If control is lost, a robot's turning column must be halted by something solid. This part hangs from the column and swings against a block on the fixed base.
- The column has a solid boss of ductile iron, at least 80 mm wide and about 60 high, with a flat underside. Its bore will be made to suit.
- A polyurethane sleeve, 48 outside and 46 long, goes round the part against that underside. Its bore will be moulded to suit, but its wall should be at least 8 mm. A washer of 35 with an M8 screw keeps it on.
- The block's top is 4 mm below the underside, and the block reaches down past the sleeve.
- One blow brings 300 J and peaks at about 105 kN. The part may be renewed afterwards, but must not break.
- The fixed base is 69 mm below the underside.
- 800 a year.

This is a short cantilever that is hit once and then replaced. Sleeve and block overlap from 4 to 46 mm below the boss, so the blow acts about 25 mm down: 105,000 × 25 = 2.6 million N mm at the root.

At 30 mm diameter that is 990 MPa. At 25 it would be 1,710, far above the yield of a steel tempered tough. Going thicker would thin the sleeve, which now has a 9 mm wall. I choose 42CrMo4, hardened and tempered to only 34 HRC. It yields a little at this stress and bends, where a harder pin might snap.

The pin is 92 long, half of it pressed into the iron. Ground to 30.04 mm, it holds by 0.04 mm of interference. A slim taper 3 mm long starts it straight in the bore. The M8 thread is in the free end, well away from the root where the bending is greatest.

It is turned from bar, then blackened against rust.

The part in CadQuery (millimetres):

```python
"""Stop pin. z = 0 is the boss's underside, and z points down, toward the free end."""

import math
import cadquery as cq

SCREW = {3: (0.5, 3.4, 6, 5.5, 2.5), 4: (0.7, 4.5, 8, 7, 3), 5: (0.8, 5.5, 9.5, 8.5, 4), 6: (1, 6.6, 11, 10, 5),
         8: (1.25, 9, 14, 13, 6), 10: (1.5, 11, 17, 16, 8), 12: (1.75, 13.5, 20, 18, 10)}
BUMPER_H = 46
STOP_PIN_D = 30
STOP_PIN_SUNK = 46
STOP_PIN_TIGHT = 0.04
BUMPER_WASHER = (8.4, 35, 2)


def thread_depths(m, grip, length):
    """How deep a joint's holes are tapped, and drilled."""
    pitch = SCREW[m][0]
    tap = math.ceil(length - grip + 1.5 * pitch)
    return tap, tap + math.ceil(2 * pitch)


def tap_drill(m):
    return round(m - SCREW[m][0] + 0.01, 1)


def tapped(m, grip, length, z):
    """The blind thread of a bolted joint, down from height z."""
    (tap, deep), r = thread_depths(m, grip, length), tap_drill(m) / 2
    return (
        cq.Workplane("XZ", origin=(0, 0, z))
        .polyline([(0, 0), (0, -deep - 0.6 * r), (r, -deep), (r, -tap), (m / 2, -tap), (m / 2, 0)])
        .close()
        .revolve(360, (0, 0), (0, 1))
    )


def stop_pin_profile():
    r = (STOP_PIN_D + STOP_PIN_TIGHT) / 2
    return [(0, -STOP_PIN_SUNK), (r - 1, -STOP_PIN_SUNK), (r, 3 - STOP_PIN_SUNK), (r, BUMPER_H - 1), (r - 1, BUMPER_H), (0, BUMPER_H)]


pin = (
    cq.Workplane("XZ")
    .polyline(stop_pin_profile())
    .close()
    .revolve(360, (0, 0), (0, 1))
    .cut(tapped(8, BUMPER_WASHER[2], 16, BUMPER_H))
)

result = pin
```
